A tracked underwater dredger drives each track sprocket straight from an oil motor's shaft. This part joins the two. Distances run outward along the shaft from the motor's mounting face.

- Shaft: 24.98 diameter, from a shoulder at 13 to its end at 56, with an M8 thread in the end. Its key is 8 wide and 32 long with round ends; its top lies 15.5 from the axis.
- Sprocket: 15 thick, inner face at 47.5, bore 45.3, four 9 mm holes on a 68 circle for M8 screws put in from outside.
- A washer of 38 diameter, drawn up by a screw in the shaft's end, must hold the part against the shoulder.
- The frame's outer face is at 12 and must not be touched.
- Torque 250 N·m, 300 at peak, both ways.
- Works in silt and water; sprockets are replaced when worn.
- 80 a year.

The key decides the material. At 300 N·m it pushes with 300 / 0.0125 = 24 kN. Its straight flank is 24 long and stands 3 mm into the hub, so the pressure is 24,000 / 72 = 333 MPa. Ordinary 304 would yield; tempered 420 bar has 500 MPa and still resists the water.

The hub is turned from bar, then broached for the key and tapped. It runs from 13, on the shaft's shoulder, to 62. That is 6 mm past the shaft's end, so the washer clamps the hub and not the shaft.

A 45 mm spigot centres the sprocket in its 45.3 bore and ends 0.5 short of the sprocket's outer face. Behind it an 88 mm flange, 12 thick, takes the four M8 threads. Each screw's share of the torque is 300 / 0.034 / 4 = 2.2 kN. The body behind the flange is 46 across. A worn sprocket comes off without disturbing the key.

The model, in CadQuery:

```python
"""Sprocket hub. Bore and keyway for a 25 mm shaft with a DIN 6885 key."""

import cadquery as cq

KEYS = {19: (6, 6, 3.5), 20: (6, 6, 3.5), 25: (8, 7, 4), 48: (14, 9, 5.5)}  # DIN 6885 by shaft: wide, high, sunk
HUB_START, HUB_FLANGE, HUB_END, HUB_SPIGOT, HUB_PCD = 13, 47.5, 62, 45, 68  # from the motor's flange


def keyway(shaft, z0, z1):
    """A DIN 6885 keyway in a hub, toward +x."""
    wide, high, sunk = KEYS[shaft]
    return cq.Workplane("XY", origin=(0, 0, z0)).box(
        shaft / 2 + high - sunk + 0.3, wide, z1 - z0, centered=(False, True, False)
    )


neck = (
    cq.Workplane("XY", origin=(0, 0, HUB_START))
    .circle(46 / 2)
    .extrude(HUB_FLANGE - 12 - HUB_START)
    .faces("<Z").edges().chamfer(1)
)
flange = (
    cq.Workplane("XY", origin=(0, 0, HUB_FLANGE - 12))
    .circle(88 / 2)
    .extrude(12)
    .faces("<Z").edges().chamfer(1)
    .faces(">Z").edges().chamfer(0.5)
)
spigot = (
    cq.Workplane("XY", origin=(0, 0, HUB_FLANGE))
    .circle(HUB_SPIGOT / 2)
    .extrude(HUB_END - HUB_FLANGE)
    .faces(">Z").edges().chamfer(1)
)
bore = cq.Workplane("XY", origin=(0, 0, HUB_START)).circle(25 / 2).extrude(HUB_END - HUB_START)
bolt_holes = (
    cq.Workplane("XY", origin=(0, 0, HUB_FLANGE - 12))
    .polarArray(HUB_PCD / 2, 45, 360, 4)
    .circle(8 / 2)
    .extrude(12)
)

hub = (
    neck.union(flange)
    .union(spigot)
    .cut(bore)
    .edges(cq.selectors.RadiusNthSelector(0)).chamfer(0.5)
    .cut(bolt_holes)
    .cut(keyway(25, HUB_START, HUB_END))
)

result = hub
```
